Design the piece that carries the tail wheel and the battery of a classroom robot. Datum: the axis of one upright 3/16-24 screw, at the piece's top face. There it hangs under a cross beam 10 mm wide and must not twist on that single screw.

The tail axle, a level 3/16-24 screw, lies 80 mm behind and 5 mm below the datum. The wheel is 34 mm across and sits on the right, its tread starting 6.6 mm from the midline. Motor housings stand 17 mm to each side of the midline, from 5 to 29 mm behind the datum.

The battery is a 9 V block, at most 48.5 × 26.5 × 17.5 mm and at least 15.5 mm thick. Pupils slide it in from behind, without tools, and it must stay put when the robot is turned over. The piece also keeps the kit's 5 mm holes, 20 mm apart on each face. Tools may have two side slides. We make 3,000 a year.

I take a 10 mm square ABS beam, 120 mm long, and mould the battery's holder onto it, so there is no separate holder to buy or lose. Two keys, 2.5 mm high and 10.2 mm apart, straddle the cross beam and stop the twist.

The battery stands on edge between two walls 17.7 mm apart, which fit between the housings. I shift them 2.5 mm to the left, so that the thickest battery passes the tail wheel with a nominal 0.4 mm to spare. A lip on each wall keeps it down. The two slides that form the level holes also reach through a window under each lip.

Two fingers catch the rear end. Their barbs stand 14.7 mm apart, less than the thinnest battery. The thickest one bends each finger 1.4 mm. With a thickness of 1.4 mm and a free length of 16.7 mm, the strain is 1.5 × 1.4 × 1.4 / 16.7² = 1.1%, which ABS stands at each battery change.

The part in build123d (millimetres):

```python
"""Spine. The origin is the middle of the beam, with x ahead, y to the left and z up; the brief's datum lies at x = 25, y = 0, z = 5."""

import math
from build123d import *

PITCH = 20  # from hole to hole along one face of a beam; the holes of the next face lie halfway between
BEAM = 10  # square section
HOLE = 5  # clearance for the kit's 3/16-24 screws
SPINE = 120
BEAM_EDGE = 0.6
POCKET_L, POCKET_W, POCKET_DEEP = 2, 6.4, 8  # cored from below between the holes
THIN_POCKET_L, THIN_POCKET_SHIFT = 1.4, 0.35  # beside a bore for a sleeve; this piece has none
DRAFT, RIB_DRAFT = 1, 0.5
WALL = 2
LEAD_IN = 0.3
ROOT = 0.5  # inside corners of mouldings
PLAY = 0.2  # between a moulding and what it locates
KEY_L, KEY_W, KEY_H = 3, 8, 2.5  # two keys on the spine straddle the rear cross beam
CRADLE_L, CRADLE_T, CRADLE_FROM = 20, 2.3, 11  # two walls on the spine hold the battery: long, thick, and from its front end
LIP_L, LIP_W, LIP_RAMP = 8, 2.8, 1  # a lip on each wall lies over the battery, above a window of its length
FINGER_T, FINGER_H, BARB, BARB_IN, BARB_OUT = 1.4, 8, 1.5, 30, 45  # two fingers catch the rear end of any IEC 6LR61, 15.5 to 17.5 thick
PIVOT_BORE = 6.2
CELL_W = 26.5
CELL_T = 17.5
CELL_L = 46.2
FACE = BEAM / 2
FRONT_X = PITCH / 2  # the robot's front cross beam; this and the next places count from the drive wheels' axis
REAR_X = FRONT_X - 4 * PITCH  # rear cross beam, which this piece hangs under
TAIL_X = REAR_X - 4 * PITCH
SPINE_X = TAIL_X - FACE + SPINE / 2
CELL_X = REAR_X - FACE - KEY_L - 1.5 * PLAY
CELL_Y = 2.5  # so that it slides out astern past the tail wheel
CRADLE_X = CELL_X - CRADLE_FROM - CRADLE_L / 2
RIGHT, LEFT = SIDES = (-1, 1)
AHEAD = (1, 0, 0)


def slope(height, angle=DRAFT):
    return height * math.tan(math.radians(angle))


def row(count, step=PITCH):
    """Evenly spaced places, centred on 0."""
    return [(k - (count - 1) / 2) * step for k in range(count)]


def core_pin(d, depth):
    """A moulded hole from z = 0 up to depth, with draft; d is its narrow end."""
    return Solid.make_cone(d / 2 + slope(depth, RIB_DRAFT), d / 2, depth)


def beam_blank(length):
    with BuildPart() as blank:
        with BuildSketch(Plane.XZ):
            Trapezoid(length, BEAM, 90 - DRAFT)
        extrude(amount=FACE, both=True)
        fillet(blank.edges().filter_by(Axis.X), BEAM_EDGE)
    return blank.part


def beam_pocket(length):
    with BuildPart() as pocket:
        with BuildSketch():
            Rectangle(length, POCKET_W)
        extrude(amount=POCKET_DEEP, taper=RIB_DRAFT)
        fillet(pocket.edges().filter_by(lambda e: e.center().Z > ROOT), ROOT)
    return pocket.part


def beam(length, upright_holes, side_holes, bores=()):
    """A kit beam along x: holes in both directions, and a pocket from below between each two. bores: upright holes that take a sleeve."""
    with BuildPart() as part:
        add(beam_blank(length))
        for x in upright_holes:
            with Locations((x, 0, -FACE)):
                add(core_pin(PIVOT_BORE if x in bores else HOLE, BEAM), mode=Mode.SUBTRACT)
        with BuildSketch(Plane.XZ):
            with Locations(*[(x, 0) for x in side_holes]):
                Circle(HOLE / 2)
        extrude(amount=BEAM, both=True, mode=Mode.SUBTRACT)
        for x in row(len(upright_holes) + len(side_holes) - 1, PITCH / 2):
            shift = sum(math.copysign(THIN_POCKET_SHIFT, x - bore) for bore in bores if abs(x - bore) < PITCH / 2)
            with Locations((x + shift, 0, -FACE)):
                add(beam_pocket(THIN_POCKET_L if shift else POCKET_L), mode=Mode.SUBTRACT)
    return part.part


def cradle_plane(side, inward=0):
    """On the inner face of a wall of the battery's cradle, at its foot: y is up and z leads outward."""
    return Plane((CRADLE_X - SPINE_X, CELL_Y + side * ((CELL_T + PLAY) / 2 - inward), FACE), x_dir=(-side, 0, 0), z_dir=(0, side, 0))


def cradle_window(side):
    """The room under a lip, out through its wall; the lip has a ramp at each end."""
    half, top = LIP_L / 2, CELL_W + PLAY
    with BuildPart() as window:
        with BuildSketch(cradle_plane(side, LIP_W)):
            Polygon((-half, 0), (half, 0), (half, top + LIP_RAMP / 2), (half - LIP_RAMP, top), (LIP_RAMP - half, top), (-half, top + LIP_RAMP / 2), align=None)
        extrude(amount=3 * BEAM, taper=-RIB_DRAFT)
    return window.part


def battery_cradle():
    """A ledge on each side of the spine, with a wall, a lip and a finger."""
    middle, high, end = CRADLE_X - SPINE_X, CELL_W + PLAY + WALL, CELL_X - CELL_L - SPINE_X
    crest = end - BARB / slope(1, BARB_OUT)
    tip = crest - LEAD_IN - BARB / slope(1, BARB_IN)
    with BuildPart() as cradle:
        for side in SIDES:
            inner = cradle_plane(side).origin.Y
            with BuildSketch(Plane((middle, side * (FACE - BEAM_EDGE), FACE), x_dir=AHEAD, z_dir=(0, side, 0))):
                Rectangle(CRADLE_L + 2 * LEAD_IN, 2 * WALL)
            extrude(amount=abs(inner) + CRADLE_T - FACE + BEAM_EDGE, taper=DRAFT)
        split(bisect_by=Plane.XY.offset(FACE), keep=Keep.BOTTOM)
        for side in SIDES:
            inner = cradle_plane(side).origin.Y
            with BuildSketch(Plane.XY.offset(FACE)):
                with Locations((middle, inner + side * CRADLE_T / 2)):
                    Rectangle(CRADLE_L, CRADLE_T)
            extrude(amount=high, taper=RIB_DRAFT)
            with BuildSketch(Plane.XY.offset(FACE + high)):
                with Locations((middle, inner + side * (CRADLE_T / 2 - LIP_W) / 2)):
                    Rectangle(LIP_L, LIP_W + CRADLE_T / 2)
            extrude(amount=-WALL)
            with BuildSketch(Plane.XY.offset(FACE)):
                root, back, barb = middle - LIP_L / 2 - WALL, inner + side * FINGER_T, inner - side * BARB
                outline = [(root, inner), (end, inner), (crest, barb), (crest - LEAD_IN, barb), (tip, inner), (tip, back), (root, back)]
                Polygon(*outline[::-side], align=None)
            extrude(amount=FINGER_H, taper=RIB_DRAFT)
    return cradle.part


with BuildPart() as spine:
    add(beam(SPINE, [x + PITCH / 4 for x in row(5)], [TAIL_X - SPINE_X] + [x + PITCH / 4 for x in row(6)]))
    with BuildSketch(Plane.XY.offset(FACE)):
        with Locations((REAR_X - SPINE_X, 0)):
            with GridLocations(BEAM + PLAY + KEY_L, 0, 2, 1):
                Rectangle(KEY_L, KEY_W)
    extrude(amount=KEY_H, taper=DRAFT)
    fillet(spine.edges().group_by(Axis.Z)[-1], BEAM_EDGE)
    add(battery_cradle())
    for side in SIDES:
        add(cradle_window(side), mode=Mode.SUBTRACT)

result = spine.part
```
